- Carries the worm gear motor that pulls down a tow pin, under the front edge of a steel bracket.
- Datum: the motor's shaft axis and its mounting face; y runs back from that face, z up.
- Motor: 22 mm pilot, 2 high; four M5 screws at 20 each side, 20 above and 28 below the shaft.
- Crank: turns from y = 6 backward, throw 29. Its roller's middle is at y = 21.
- Torque: 6 N m running, 12 N m when the pin jams.
- Bracket: 88 wide, front edge at y = 0, underside at z = 62.5.
- Two 8 mm gussets, 40 each side of the shaft, meet this part at y = 5 between z = 38.5 and 62.5.
- Indoors, dusty. 240 a year.

Only 6 mm lies between the motor's face and the turning crank. A 5 mm plate leaves 1 mm clear and still takes an M5 thread, so the screws come from the motor's side and no nut stands in the crank's way.

The plate is 88 mm wide like the bracket and reaches the outer faces of both gussets, which it is welded to. It is 111 mm high and ends 20.5 mm below the lower screws.

A jammed pin gives 12 / 0.029 = 414 N at mid-stroke, 18.5 mm from the plate's middle: 7.7 N m. Across the pilot hole, with 66 mm of width left, that is 28 MPa.

Mid-stroke is the mildest place for a jam. The pin is fully down at the crank's low dead centre, and the force grows on the way there. At 10 degrees short of it, with the pin 0.4 mm too high, 12 N m gives 414 / sin 10° = 2380 N, 44 N m and 161 MPa. At 7 degrees, 0.2 mm too high, the plate is at the 235 MPa where S235 yields. So it bears a jam higher up, but a hard one at the very end of the stroke can bend it: in S235 the plate misses the 12 N m there.

It must be cut from S700MC instead, 5 mm thick as now, which yields at 700 MPa. The 18.5 mm of plate between the gussets and the upper screws spring 0.033 mm for each 1000 N at the roller, so 12 N m forces the crank over its dead centre against any jam of less than 0.26 mm. That gives 8000 N at most, 148 N m and 540 MPa. The motor's 12 mm shaft bends sooner; after such a jam, check that the crank still runs true before the pin is used again.

As drawn it is laser-cut from S235, tapped, and zinc plated together with the bracket. The pilot hole is 22.2 mm, so the motor is centred by its own spigot.

The part in CadQuery (millimetres):

```python
"""Motor plate. Welded under the front edge of the pin bracket. Here y is the height, with the motor's shaft at y = 136.5; the inner face lies on z = 0 and the motor's face on z = -5."""

import cadquery as cq

PLATE = 5
PIN_STROKE = 50
PIN_OVERRUN = 8
BLOCK_Z = 78
BLOCK_H = 20
BRACKET_T = 6
BRACKET_W = 88
BRACKET_TOP = 205
BRACKET_FEET = (46, 88)
ROLLER = (6, 19, 6)  # 626
WORM_PILOT = 22
WORM_HOLES = ((20, 20), (20, -20), (-28, 20), (-28, -20))
CRANK_THROW = (PIN_STROKE + PIN_OVERRUN) / 2
CRANK_Z = BLOCK_Z + BLOCK_H + ROLLER[1] / 2 + CRANK_THROW

low, top = BRACKET_FEET[1], BRACKET_TOP - BRACKET_T
plate = (
    cq.Workplane("XY")
    .center(0, (low + top) / 2)
    .rect(BRACKET_W, top - low)
    .extrude(-PLATE)
    .edges("|Z")
    .edges("<Y")
    .fillet(10)
    .faces(">Z")
    .workplane(origin=(0, CRANK_Z, 0))
    .hole(WORM_PILOT + 0.2)
    .pushPoints([(across, along) for along, across in WORM_HOLES])
    .hole(5)
)

result = plate
```
